Design the driving gear of a lathe tool holder's right-angle drive. It turns a mate at 90 degrees, 1:1, carrying at most 20 N m and 4 kW, either way, at up to 6,000 rpm, in grease. Its play may reach 0.25 degrees.

Measure from where the axes cross; the mate's 16 mm shaft runs through there. The 15 mm journal ends at 17.5 mm; its 5 x 5 key runs from 20.5 to 34.5 mm, where a 20 mm shim backs the gear. An M12 lock nut, 22 x 8 mm, chamfered 2.5 mm at its seat, clamps the front.

The housing bore is 44 mm. From 30.5 mm on, a ring nut leaves 32 mm.

One blank must serve both gears; the mate's rear end is pressed into a bearing of 30 mm bore, 12 mm wide. We need 240 a year and cannot finish hardened teeth.

The 44 mm bore sets the size: 16 teeth of module 2.5 give a 40 mm pitch circle and 43 mm over the tips, 0.5 mm clear all round. 

16MnCr5 is turned, the teeth are milled on five axes, and the gear is case-hardened for hard flanks on a tough core. An outside shop laps it with its mate. Backlash of 0.08 mm is 0.08 / 20 rad, or 0.23 degrees.

The 35 degree left-hand spiral brings teeth into mesh gradually. Crowning of up to 0.015 mm keeps contact off the tooth ends.

The front is dished to 17 mm from the crossing point. The nut then ends at 9 mm, 1 mm clear of the mate's shaft. Seated level with the tooth tips, it would hit that shaft.

The hub is 30.015 mm across and 12 mm long, for the mate's pressed bearing.  A groove at its root lets the grinding wheel run out.

CAD program (CadQuery, mm):

```python
"""Input bevel gear. Spiral mitre gear with its apex at the origin; hand is 1 for right, -1 for left"""

from math import acos, asin, atan, cos, log, pi, radians, sin, sqrt, tan
import cadquery as cq

PRESSURE = radians(20)
BACKLASH = 0.08  # as finished: the gear is lapped with its mate after hardening
BEVEL_MODULE, BEVEL_TEETH, BEVEL_FACE, SPIRAL = 2.5, 16, 9, radians(35)
BEVEL_ADDENDUM, BEVEL_DEDENDUM, CROWNING = 2.1, 2.8, 0.015
HUB_FRONT, BEVEL_BACK, HUB_END = 17, 22.5, 34.5  # from the apex of the pitch cones
GEAR_BORE = 15
KEY_W = 5
KEYWAY_TO = 9.8
RELIEF_W, RELIEF_DEPTH = 1.5, 0.25  # run-out of the grinding wheel at a shoulder
LAY_REAR_BEARING = (30, 47, 12, 12, 9)
HUB_D = 30.015
CONE = BEVEL_MODULE * BEVEL_TEETH / sqrt(2)  # cone distance of a mitre pair
TIP_CONE, ROOT_CONE = pi / 4 + atan(BEVEL_ADDENDUM / CONE), pi / 4 - atan(BEVEL_DEDENDUM / CONE)
TOE, HEEL = (CONE - BEVEL_FACE) * sqrt(2), CONE * sqrt(2)  # where the front and back cones meet the axis
TOE_TIP, HEEL_TIP = [(2 * k / (1 + 1 / tan(TIP_CONE)), k / (1 + tan(TIP_CONE))) for k in (TOE, HEEL)]
BEVEL_REAR = [(HUB_D, HUB_END, 0.4), (HUB_D, BEVEL_BACK), (2 * (HEEL - BEVEL_BACK), BEVEL_BACK), HEEL_TIP]
BEVEL_DISH = [TOE_TIP, (2 * (TOE - HUB_FRONT), HUB_FRONT), (GEAR_BORE, HUB_FRONT)]
HUB_RELIEF = (LAY_REAR_BEARING[0] - 2 * RELIEF_DEPTH, BEVEL_BACK, BEVEL_BACK + RELIEF_W)


def chamfered(corners):
    """The points (radius, z) of a turned section, with its chamfers worked in."""
    points = [cq.Vector(c[0] / 2, c[1]) for c in corners]
    result = []
    for k, (corner, p) in enumerate(zip(corners, points)):
        ends = (points[k - 1], points[(k + 1) % len(points)])
        result += [p + (q - p).normalized() * corner[2] for q in ends] if len(corner) > 2 else [p]
    return [(p.x, p.y) for p in result]


def turned(*corners):
    """Revolves a section about z."""
    return cq.Workplane("XZ").polyline(chamfered(corners)).close().revolve(360, (0, 0, 0), (0, 1, 0))


def groove(d, low, high):
    return turned((d, low), (d + 8, low), (d + 8, high), (d, high))


def hub_keyway():
    return cq.Workplane("XY").box(KEYWAY_TO, KEY_W, 100, centered=(False, True, True))


hand = -1

base = asin(sin(pi / 4) * cos(atan(tan(PRESSURE) / cos(SPIRAL))))


def involute(cone):
    return acos(cos(cone) / cos(base)) / sin(base) - acos(tan(base) / tan(cone))


def point(z, cone, side):
    distance, middle = z / cos(cone), CONE - BEVEL_FACE / 2
    play = BACKLASH / 4 + CROWNING * (2 * (distance - middle) / BEVEL_FACE) ** 2
    half = pi / 2 / BEVEL_TEETH + play / (BEVEL_MODULE * BEVEL_TEETH / 2) + involute(max(cone, base)) - involute(pi / 4)
    angle = side * half + hand * tan(SPIRAL) * sqrt(2) * log(distance / middle)
    return z * tan(cone) * cos(angle), z * tan(cone) * sin(angle)


flank = [pi / 4 + (TIP_CONE - pi / 4) * k for k in (-1.05, -0.6, 0, 0.6, 1.3)]
sections = []
for z in [12 + 1.5 * k for k in range(8)]:
    left, right = [[point(z, cone, side) for cone in flank] for side in (1, -1)]
    section = (
        cq.Workplane("XY", origin=(0, 0, z))
        .spline(left)
        .lineTo(*right[-1])
        .spline(right[::-1])
        .threePointArc(point(z, ROOT_CONE, 0), left[0])
        .close()
    )
    sections.append(section.val())
gap = cq.Workplane(obj=cq.Solid.makeLoft(sections))

gear = (
    turned(*BEVEL_REAR, *BEVEL_DISH, (GEAR_BORE, HUB_END, 0.3))
    .cut(groove(*HUB_RELIEF))
    .cut(hub_keyway())
)
for k in range(BEVEL_TEETH):
    gear = gear.cut(gap.rotate((0, 0, 0), (0, 0, 1), 360 / BEVEL_TEETH * k))

result = gear
```
